The cargo box of a drone has a roof of only 0.61 mm sheet, and the box hangs by it. Two of these parts lie on the roof, fore and aft, and spread the load.

- Datum: midway between the part's two hangers, x forward.
- Hangers: M3 screws at x = ±17, from under the roof through this part into spacers above.
- 3 mm rivets join it to the roof at x = -68, 56 and 69. The front two also hold a latch catch on top.
- The roof runs from x = -84 to 82.
- Load: 88 N for each part in a hard landing (3 g), coming in toward both ends; the latch adds 30 N forward.
- 200 a year, used outdoors.

Treat the part as a bar held at the hangers and loaded at its ends. Half the load, 44 N, at the outermost rivet is 52 mm from the nearer hanger: 2.3 N m. The weakest section is through the hanger's 3.4 mm hole, where 8.6 mm of the 12 mm width remains. At 3.04 mm thick its section modulus is 13 mm³, so the stress is about 175 MPa. That is well within 7075-T6.

At 156 mm it runs nearly the whole length of the roof, and backs the thin sheet at its own rivets and screws. The corners are rounded at 3 mm.

It is flat with plain round holes, so laser cutting makes its whole shape. Tumbling takes off the edges. Bare 7075-T6 pits in the wet, so the part must then be anodised for use outdoors.

The model, in CadQuery:

```python
"""Box rail."""

import cadquery as cq

CLEAR = {2: 2.4, 2.5: 2.9, 3: 3.4, 4: 4.5}  # clearance holes, ISO 273
RIVET_HOLE = 3.1
RAIL_W = 12
RAIL_T = 3.04
RAIL_X = (-76, 80)
RAIL_RIVET_X = -68
CATCH_RIVETS_X = (56, 69)
HANGER_X = 17
BOTH = (-1, 1)


def make_box_rail():
    rail = (
        cq.Workplane("XY")
        .center(sum(RAIL_X) / 2, 0)
        .rect(RAIL_X[1] - RAIL_X[0], RAIL_W)
        .extrude(RAIL_T)
        .edges("|Z")
        .fillet(3)
    )
    rivet_holes = (
        cq.Workplane("XY")
        .pushPoints([(x, 0) for x in (RAIL_RIVET_X, *CATCH_RIVETS_X)])
        .circle(RIVET_HOLE / 2)
        .extrude(RAIL_T)
    )
    hanger_holes = (
        cq.Workplane("XY")
        .pushPoints([(side * HANGER_X, 0) for side in BOTH])
        .circle(CLEAR[3] / 2)
        .extrude(RAIL_T)
    )
    return rail.cut(rivet_holes).cut(hanger_holes)


result = make_box_rail()
```
